A spraying drone lands on two bent tube loops, and each touches the ground at two places. Give those places a foot.

The tube is 25 mm in diameter. At a foot it runs level, with its axis 20 mm above the ground, and the shortest straight run there is just over 42 mm. The loop is already bent when the foot goes on, so the foot has to travel along the tube round bends of 50 mm radius. On the finished drone both ends of the loop are bolted into sockets under the frame, and a crossbar is clamped to its front leg.

Fully loaded the drone weighs 53 kg, about 130 N a foot at rest; count on three times that in a hard landing. Ground is concrete, gravel or wet grass, with fertiliser and sunlight. The foot must not creep along the tube, and should be replaceable without tools. We use 4,000 a year.

A slit rubber sleeve is pulled open by hand and put on the tube sideways, right at its place, so it needn't travel round the bends. Two releasable cable ties hold it there. EPDM suits sunlight and wet ground.

A closed sleeve would need no fastener, but it couldn't be replaced without tools: the tube has no free end until the loop is unbolted. So this one has a slit 1 mm wide along its length, and a cable tie 4.8 mm wide in each of the two gaps between its ribs. The ties are tightened and released by hand, and keep the sleeve from creeping. They are of black, weather-resistant nylon, and we need 8,000 a year. The bore is 24.6 mm on a 25 mm tube, so the slit stands open by 2.3 mm there: its edges don't meet, and the ties press the rubber on the tube.

It is 42 mm long, which just fills the shortest straight run. The outside radius is 20 mm, the height of the tube's axis, so the tube stands level on it.

Three ribs ring the sleeve at a pitch of 17.5 mm, which leaves two gaps of 10.5 mm for the ties. The ribs stand 4 mm above a body of 16 mm radius, which leaves 3.7 mm of rubber round the tube between them. The ribs give under a landing before the body does. Being round, the sleeve needn't be set exactly on the tube; only the slit and the ties' heads must face upward, off the ground. The ribs taper from 7 to 6 mm, with rounded edges.

It is compression moulded round a mandrel, with the mould parted along the axis. A fin on the mandrel, at the parting line, forms the slit.

The model, in CadQuery:

```python
"""Foot sleeve."""

import cadquery as cq

LEG_D = 25
SLEEVE_R, SLEEVE_L, SLEEVE_BORE = 20, 42, LEG_D - 0.4
SLIT_W = 1  # the sleeve opens here to go on the tube; a cable tie in each gap between the ribs holds it

ribs = [p for z in (-17.5, 0, 17.5) for p in ((16, z - 3.5), (SLEEVE_R, z - 3), (SLEEVE_R, z + 3), (16, z + 3.5))]
bore, half = SLEEVE_BORE / 2, SLEEVE_L / 2

profile = (
    cq.Sketch()
    .polygon([(bore, -half), *ribs, (bore, half), (bore, -half)])  # the outer ribs end flush with the sleeve
    .vertices(">X")
    .fillet(1.5)
    .reset()
)
slit = cq.Workplane("XY").box(2 * SLEEVE_R, SLIT_W, 2 * SLEEVE_L, centered=(False, True, True))
sleeve = cq.Workplane("XZ").placeSketch(profile).revolve(360, (0, 0, 0), (0, 1, 0)).cut(slit)

result = sleeve
```
